This gear drives a helicopter's mast at 1,000 rpm with up to 280 N m, in splash oil. Its pinion has 20 left-hand teeth of module 2.5 at a 13.8 degree helix, on a centre 130 mm away, and the ratio must be 4.05. Heights count from the top of the bearing at the mast's foot: the pinion's teeth reach from 4 to 33 mm, and the gearbox cover lies at 36. On the mast, a 38 mm seat ends at a shoulder 34 mm up and carries a key 10 mm wide and 28 long that stands 3 mm proud. The bearing's outer ring begins at 63 mm diameter and must not be touched. A speed sensor 8 mm across reads the gear's teeth from above, with its tip 32 mm up and 103 mm from the mast's axis. The housing's bore is 218 mm, and 60 gears are needed a year.

The ratio gives 20 x 4.05 = 81 teeth, right-handed to suit the pinion. The pitch circle is 208.5 mm, so 280 N m puts 2.7 kN on the teeth and 0.66 kN along the mast. The tips stand at 213.5 mm and clear the housing by about 2 mm. I choose 16MnCr5, hobbed, case-hardened and ground, for hard flanks over a tough core.

The face is 25 mm wide and lies inside the pinion's, so small height errors cost no contact. It ends 31 mm up, which leaves the sensor a gap of 1 mm. A solid disc would be needlessly heavy in an aircraft. The web is 6 mm thick with six 42 mm holes, and a rim of about 7 mm stays under the teeth. The hub is 34 mm long and is held between shoulder and bearing. At 56 mm across, it touches only the bearing's inner ring. Its bore of 37.97 mm presses on the mast, and the broached keyway backs up that grip.

The model, in CadQuery:

```python
"""Wheel. The top of the bearing at the mast's foot is at z = 22."""

import math
import cadquery as cq

MODULE, PINION_TEETH, WHEEL_TEETH, LAY_X, BACKLASH = 2.5, 20, 81, -130, 0.15
HELIX = math.degrees(math.acos(MODULE * (PINION_TEETH + WHEEL_TEETH) / (2 * -LAY_X)))
WHEEL_FACE = (28, 53)
MAST_KEY = (10, 8, 28)
KEYWAY = 22.3
FOOT, TOP = 22, 56
HUB, BORE, RIM = 56 / 2, 37.97 / 2, 188 / 2
TIP = MODULE * (WHEEL_TEETH / math.cos(math.radians(HELIX)) + 2) / 2
WEB = (37.5, 43.5)
EDGE = 0.5


def polar(r, angle):
    return (r * math.cos(math.radians(angle)), r * math.sin(math.radians(angle)))


def tooth_gaps(teeth, face, hand):
    """The gaps of a helical gear. One is centred on +x at the foot of the face."""
    lean = math.radians(HELIX)
    pitch, pressure = MODULE * teeth / math.cos(lean) / 2, math.atan(math.tan(math.radians(20)) / math.cos(lean))
    base, root, tip = pitch * math.cos(pressure), pitch - 1.25 * MODULE, pitch + MODULE + 0.3

    def involute(a):
        return math.tan(a) - a

    def half(r):
        return math.degrees(
            math.pi / (2 * teeth) + BACKLASH / (2 * pitch) - involute(pressure) + involute(math.acos(min(base / r, 1)))
        )

    radii = [root + (tip - root) * k / 7 for k in range(8)]
    left, right = ([polar(r, side * half(r)) for r in radii] for side in (-1, 1))
    gap = (
        cq.Workplane("XY")
        .spline(left)
        .lineTo(*right[-1])
        .spline(right[-2::-1], includeCurrent=True)
        .close()
        .val()
    )
    rate = hand * math.degrees(math.tan(lean) / pitch)
    width = face[1] - face[0]
    cut = cq.Solid.makeLoft(
        [gap.moved(cq.Location((0, 0, face[0] + h), (0, 0, 1), rate * h)) for h in (-0.5, width / 2, width + 0.5)]
    )
    return cq.Workplane("XY").newObject(
        [cut.moved(cq.Location((0, 0, 0), (0, 0, 1), 360 * k / teeth)) for k in range(teeth)]
    )


def wheel_blank():
    profile = [
        (HUB - EDGE, FOOT),
        (HUB, FOOT + EDGE),
        (HUB, WEB[0]),
        (RIM, WEB[0]),
        (RIM, WHEEL_FACE[0]),
        (TIP - EDGE, WHEEL_FACE[0]),
        (TIP, WHEEL_FACE[0] + EDGE),
        (TIP, WHEEL_FACE[1] - EDGE),
        (TIP - EDGE, WHEEL_FACE[1]),
        (RIM, WHEEL_FACE[1]),
        (RIM, WEB[1]),
        (HUB, WEB[1]),
        (HUB, TOP - EDGE),
        (HUB - EDGE, TOP),
        (BORE + EDGE, TOP),
        (BORE, TOP - EDGE),
        (BORE, FOOT + EDGE),
        (BORE + EDGE, FOOT),
    ]
    holes = (
        cq.Workplane("XY", origin=(0, 0, WEB[0]))
        .polarArray(62, 0, 360, 6)
        .circle(42 / 2)
        .extrude(WEB[1] - WEB[0])
    )
    return cq.Workplane("XZ").polyline(profile).close().revolve(360, (0, 0), (0, 1)).cut(holes)


keyway = cq.Workplane("XY", origin=(0, 0, FOOT)).box(
    KEYWAY, MAST_KEY[0], TOP - FOOT, centered=(False, True, False)
)

result = wheel_blank().cut(keyway).cut(tooth_gaps(WHEEL_TEETH, WHEEL_FACE, 1))
```
